Each of two wrist joints on an underwater arm needs a second pivot, opposite its driven one, with an angle sensor inside.

- Datum: the yoke's outer face and the joint's axis; depths go inward.
- The yoke's wall is 11 mm thick, with a 32 mm hole. The pivot is fixed to it by a dog-point screw (point 3.5 × 2.5 mm), 5.5 mm deep and opposite the lead.
- The housing's bronze bush, 25.05 mm bore and 12 mm long, starts just behind the wall. Seawater must stay out of it.
- Radial load: 2.5 kN.
- Sensor: 13 mm body, 9.5 mm high; flange 23 mm across its two ears but only 14 mm wide, 8 mm pilot, two M2.5 screws on 18 mm. Its shaft, with a 6 mm coupling, ends 24 mm below its flange, in the housing.
- Its lead leaves sideways, 5 mm outside the yoke, in a 6 mm rubber sleeve.
- A lid with an M25 × 1 thread, 7 mm long, seals on a 25 × 1.5 O-ring.
- Oil must pass from the sensor to the housing, 8.5 mm off the axis.
- 40 a year.

Putting the sensor inside the pivot keeps it on the axis and needs no bracket. The piece is turned from 7075 and hard-anodised, which gives the journal a hard skin in the bronze bush.

Three diameters follow one another: a 24.95 mm journal, a 31.96 mm pilot through the yoke's wall, and a 38 mm head that rests on the yoke and stands 15 mm out. The journal has an O-ring groove with its middle 2.3 mm behind the wall, so that the ring seals at the bush's mouth. At half length the ring would keep seawater out of the housing but not out of the outer 4.6 mm of the bush; here less than 1 mm, a lip ahead of the groove that isn't counted as bearing, stays wet. The 7.4 mm of bearing further in carry 2,500 / (25 × 7.4) = 13.5 MPa.

The sensor sits 4 mm below the yoke's face in a 24 mm cavity. An 8 mm bore centres it and passes its coupling. The cavity's mouth is threaded for the lid, with a recess for the O-ring.

Two flats, 34 mm apart, give a spanner a hold and the lead's 5.5 mm hole a square face; the hole squeezes the sleeve tight. A 3.6 mm pocket takes the dog screw, which fixes both angle and depth. A 2 mm hole beside the bore passes the oil.

The model, in FreeCAD:

```python
"""Sensor trunnion."""

import FreeCAD as App
import Part
from FreeCAD import Vector
from math import radians, tan

SLIP, RUN, TIGHT = 0.05, 0.1, 0.04  # taken off, or added to, a shaft's diameter
LEAD_IN = 0.5
PITCH_OF = {2.5: 0.45, 3: 0.5, 4: 0.7, 5: 0.8, 6: 1, 8: 1.25, 10: 1.5, 12: 1.75}
SQUEEZED, GROOVE = 0.8, 1.3  # depth and width of an O-ring groove, in cords
POT_PCD = 18
POT_PILOT = (8, 1.5)
W_JOURNAL = 25
W_BUSH = (28, 12, 33)
TRUNNION_D = 32
YOKE_WALL = 11
POT_CAN = 38
POT_CAN_H = 15
POT_CAVITY = 24
LEAD_Z = 5
SLEEVE_HOLE = 5.5
LID_THREAD = 25
LID_STUD = 7
DOG = (3.5, 2.5, 16)  # point and length of the set screw that clocks and keeps a trunnion
PX = Vector(1, 0, 0)
NX = Vector(-1, 0, 0)
PZ = Vector(0, 0, 1)
NZ = Vector(0, 0, -1)
BOTH = (1, -1)


def half_section(corners):
    """A face through corners (diameter, height): a third value chamfers the corner."""
    points = []
    for before, corner, after in zip(corners[-1:] + corners[:-1], corners, corners[1:] + corners[:1]):
        here = Vector(corner[0] / 2, 0, corner[1])
        if len(corner) > 2:
            for c in (before, after):
                points.append(here + (Vector(c[0] / 2, 0, c[1]) - here).normalize() * corner[2])
        else:
            points.append(here)
    return Part.Face(Part.makePolygon(points + points[:1]))


def groove(d, root, start, end):
    return [(d, start), (root, start), (root, end), (d, end)]


def seal_groove(d, bore, at, cord, way=1):
    """Corners of an O-ring groove in a shaft d that runs in a bore."""
    return groove(d, bore - 2 * SQUEEZED * cord, at - way * GROOVE * cord / 2, at + way * GROOVE * cord / 2)


POINT = 140


def through(at, way, d, depth):
    return Part.makeCylinder(d / 2, depth, at, way)


def tapped(at, way, d, depth):
    """A blind thread over a deeper core hole."""
    pitch = PITCH_OF[d]
    core = depth + 2 * pitch
    r = round((d - pitch) * 20) / 20 / 2
    tip = Part.makeCone(r, 0, r / tan(radians(POINT / 2)), at + way * core, way)
    return [through(at, way, d, depth), through(at, way, 2 * r, core), tip]


SEAT_DEPTH = SQUEEZED * 1.5
OIL_HOLE = (8.5, 2)  # off the axis, across: the compensating oil reaches the gear chamber through the sensor's can
TRUNNION_END, TRUNNION_SEAL, DOG_Z = -YOKE_WALL - W_BUSH[1], -YOKE_WALL - 2.3, -YOKE_WALL / 2  # the ring seals at the bush's mouth, and keeps the sea off its bearing length
POT_SEAT, POT_CAN_FLATS, DOG_TIP = -4, 34, TRUNNION_D / 2 - DOG[1] + 0.2
TRUNNION_CENTRE = [through(Vector(0, 0, POT_CAN_H - SEAT_DEPTH), NZ, LID_THREAD, LID_STUD + 0.3)]
TRUNNION_HOLES = [
    through(Vector(POT_CAN_FLATS / 2, 0, LEAD_Z), NX, SLEEVE_HOLE, 6),
    through(Vector(-TRUNNION_D / 2, 0, DOG_Z), PX, DOG[0] + RUN, TRUNNION_D / 2 - DOG_TIP),
    through(Vector(-OIL_HOLE[0], 0, TRUNNION_END), PZ, OIL_HOLE[1], POT_SEAT - TRUNNION_END),
]
for side in BOTH:
    TRUNNION_HOLES += tapped(Vector(0, side * POT_PCD / 2, POT_SEAT), NZ, 2.5, 5)


def trunnion_blank():
    """The yoke's outer face is z = 0."""
    journal, pilot = W_JOURNAL - SLIP, TRUNNION_D - TIGHT
    profile = half_section([
        (POT_PILOT[0], TRUNNION_END), (journal, TRUNNION_END, 1),
        *seal_groove(journal, W_JOURNAL, TRUNNION_SEAL, 2),
        (journal, -YOKE_WALL), (pilot, -YOKE_WALL, LEAD_IN), (pilot, 0),
        (POT_CAN, 0, 0.3), (POT_CAN, POT_CAN_H, 0.3),
        (LID_THREAD + 4, POT_CAN_H), (LID_THREAD + 4, POT_CAN_H - SEAT_DEPTH),
        (POT_CAVITY, POT_CAN_H - SEAT_DEPTH), (POT_CAVITY, POT_SEAT), (POT_PILOT[0], POT_SEAT),
    ])
    return profile.revolve(Vector(0, 0, 0), PZ, 360)


piece = trunnion_blank()
for side in BOTH:
    x0 = POT_CAN_FLATS / 2 if side > 0 else -POT_CAN
    piece = piece.cut(Part.makeBox(POT_CAN - POT_CAN_FLATS / 2, 2 * POT_CAN, POT_CAN_H - 2, Vector(x0, -POT_CAN, 2)))
for hole in TRUNNION_CENTRE + TRUNNION_HOLES:
    piece = piece.cut(hole)

result = piece.removeSplitter()
Part.show(result)
```
